A gripper sets timbers down on steel coils. Above each of its two clamps, a block pushes on the timber's top and keeps it level.

- The timber is 40 mm wide; its top lies 20 mm under the gripper's plate.
- The plate takes M5 screws from above.
- The clamp's jaw closes from one side. Without a timber, its screw heads come to 15.9 mm from the timber's centre line, at the block's height.
- Load: up to 240 N per block, if the head settles with its full weight.
- Wood dust, dry air.
- 40 a year.

The gap fixes the height at 20 mm and the jaw limits the width. At 30 mm wide, the block stays 0.9 mm clear of the jaw's screw heads even when the clamp shuts on nothing. A block as wide as the timber would be hit.

Along the timber it is 60 mm long, which spreads 240 N over 1,800 mm²: 0.13 MPa, too little to mark wood.

Such a block needs no milling. It is sawn from 6061-T6 flat bar, 30 x 20 mm, then drilled and tapped in a jig. Two M5 threads, 36 mm apart and 13 mm deep, open upward, so nothing stands out of the face that meets the timber. Tumbling takes the saw's burrs off before anodising.

CAD program (CadQuery, mm):

```python
"""Press block."""

import math
import cadquery as cq

PITCH, CORE = 0.8, 4.2  # M5
PRESS_BLOCK, PRESS_HOLE = (60, 30, 20), 18
THREAD, THREAD_DEPTH = 5, 13

result = (
    cq.Workplane("XY", origin=(0, 0, -PRESS_BLOCK[2]))
    .box(*PRESS_BLOCK, centered=(True, True, False))
    .faces(">Z")
    .workplane()
    .pushPoints([(-PRESS_HOLE, 0), (PRESS_HOLE, 0)])
    .cboreHole(CORE, THREAD, THREAD_DEPTH, depth=THREAD_DEPTH + math.ceil(3 * PITCH))
)
```
